An electronics box on the back of a robot's turntable needs a top that keeps dust out and lifts off for service. The box is 170 mm wide outside; take the top edge and inner face of its 3 mm rear wall as datum. The other three walls, also 3 mm thick, end 2 mm lower, and the front wall's outer face, which stands against a casting that rises past the datum edge, is 87 mm forward. Three 4.5 mm holes for M4 screws, put in from behind, pass through the rear wall 11 mm below its top, at the middle and 60 mm each side. Against the rear wall, the contents reach to 20 mm below the datum edge. 300 a year.

The screws come through the rear wall, so the lid needs something upright behind that wall to take them. I fold one flange down from a 2 mm DC01 sheet, laser-cut first. The sheet lies on the three lower walls and finishes level with the rear one.

The flange is 18 mm deep, which leaves 2 mm over the contents, and 156 mm wide, so it drops between the side walls. The flat part spans the full 170 mm; it steps in beside the bend, so the fold does not run into the corners. By itself, that step would leave a hole into the box at each rear corner, 4 mm across and 5 mm front to back, and let dust in. So I close them with two pads of soft closed-cell foam, 5 mm thick, 10 mm wide and 17 mm high, stuck to the side walls right in those corners and standing 1 mm above their tops; the flange's ends squeeze them to 4 mm, and the flat part presses on them from above.

Three 5.4 mm holes in the flange take M4 clinch nuts, since 2 mm of sheet is too thin for a good thread. The front edge only rests on its wall, and no screw has to be reached on the casting's side. At the full 87 mm, that edge would have no play against the casting, and a lid folded a little long would not drop in. I cut it back 0.5 mm, to 86.5 mm from the flange's outer face, which still leaves it 2.5 mm of wall to rest on.

The model, in build123d:

```python
"""Rear lid. Lies on the box's walls; its flange is screwed to the inside of the rear one.

x runs forward and z up, from the robot's origin; the rear wall's inner face is at x = -222 and its top edge at z = 212.
"""

import math
from build123d import *

SIDE = Plane.XZ
LEDGE_X = -135
SHEET, BEND_R = 2, 2
BOX_SHEET = 3
BOX_BEND_R = 3
BOX_END = -225
BOX_HALF = 85
BOX_TOP = 212
LID_PLAY = 0.5  # between the front edge and the casting
CLINCH_HOLE = 5.4
BOX_LID_FLANGE, BOX_LID_SCREWS = 18, [(y, 201) for y in (-60, 0, 60)]


def outline(*steps):
    """A closed sketch. A step is a corner (x, y), a rounded corner (x, y, radius), or [x, y], a point on an arc between its neighbours."""
    if sum(a[0] * b[1] - a[1] * b[0] for a, b in zip(steps, steps[1:] + steps[:1])) < 0:
        steps = steps[:1] + steps[:0:-1]
    with BuildSketch() as sketch:
        with BuildLine():
            for k, step in enumerate(steps):
                after, beyond = steps[(k + 1) % len(steps)], steps[(k + 2) % len(steps)]
                if isinstance(after, list):
                    ThreePointArc(step[:2], tuple(after), beyond[:2])
                elif isinstance(step, tuple):
                    Line(step[:2], after[:2])
        make_face()
        for x, y, radius in (step for step in steps if len(step) == 3):
            fillet(sketch.vertices().sort_by_distance((x, y, 0))[0], radius)
    return sketch.sketch


def discs(diameter, *spots):
    with BuildSketch() as sketch:
        with Locations(*(spots or [(0, 0)])):
            Circle(diameter / 2)
    return sketch.sketch


def oblong(width, height, radius=0, *spots):
    with BuildSketch() as sketch:
        with Locations(*(spots or [(0, 0)])):
            RectangleRounded(width, height, radius) if radius else Rectangle(width, height)
    return sketch.sketch


def span(x0, x1, y0, y1, radius=0):
    return oblong(x1 - x0, y1 - y0, radius, ((x0 + x1) / 2, (y0 + y1) / 2))


def prism(sketch, start, end, plane=Plane.XY, mode=Mode.ADD):
    """Extrudes the sketch between two heights over the plane."""
    return extrude(plane.offset(start) * sketch, amount=end - start, dir=plane.z_dir, mode=mode)


def cut(sketch, start, end, plane=Plane.XY):
    prism(sketch, start, end, plane, Mode.SUBTRACT)


def bent(*corners, thick=SHEET, radius=BEND_R):
    """The section of a strip along its outside corners, counterclockwise, with the metal on the left."""
    lefts = [((a[1] - b[1]) / math.dist(a, b), (b[0] - a[0]) / math.dist(a, b)) for a, b in zip(corners, corners[1:])]
    shifts = [lefts[0], *((p[0] + q[0], p[1] + q[1]) for p, q in zip(lefts, lefts[1:])), lefts[-1]]
    inside = [(x + thick * u, y + thick * v) for (x, y), (u, v) in zip(corners, shifts)]
    return outline(corners[0], *((*c, radius + thick) for c in corners[1:-1]), corners[-1], inside[-1], *((*c, radius) for c in inside[-2:0:-1]), inside[0])


BOX_WALL_TOP = BOX_TOP - SHEET
BOX_SETBACK = BOX_SHEET + BOX_BEND_R
LID_SETBACK = SHEET + BEND_R

# foam pads on the box's side walls fill the corners beside the flange
flange_x, half = BOX_END + BOX_SHEET, BOX_HALF - BOX_SETBACK - 1
front = LEDGE_X - LID_PLAY
with BuildPart() as lid:
    prism(bent((front, BOX_TOP), (flange_x, BOX_TOP), (flange_x, BOX_TOP - BOX_LID_FLANGE)), -half, half, SIDE)
    prism(span(flange_x + LID_SETBACK + 1, front, -BOX_HALF, BOX_HALF), BOX_WALL_TOP, BOX_TOP)
    cut(discs(CLINCH_HOLE, *BOX_LID_SCREWS), flange_x, flange_x + SHEET, Plane.YZ)

result = lid.part
```
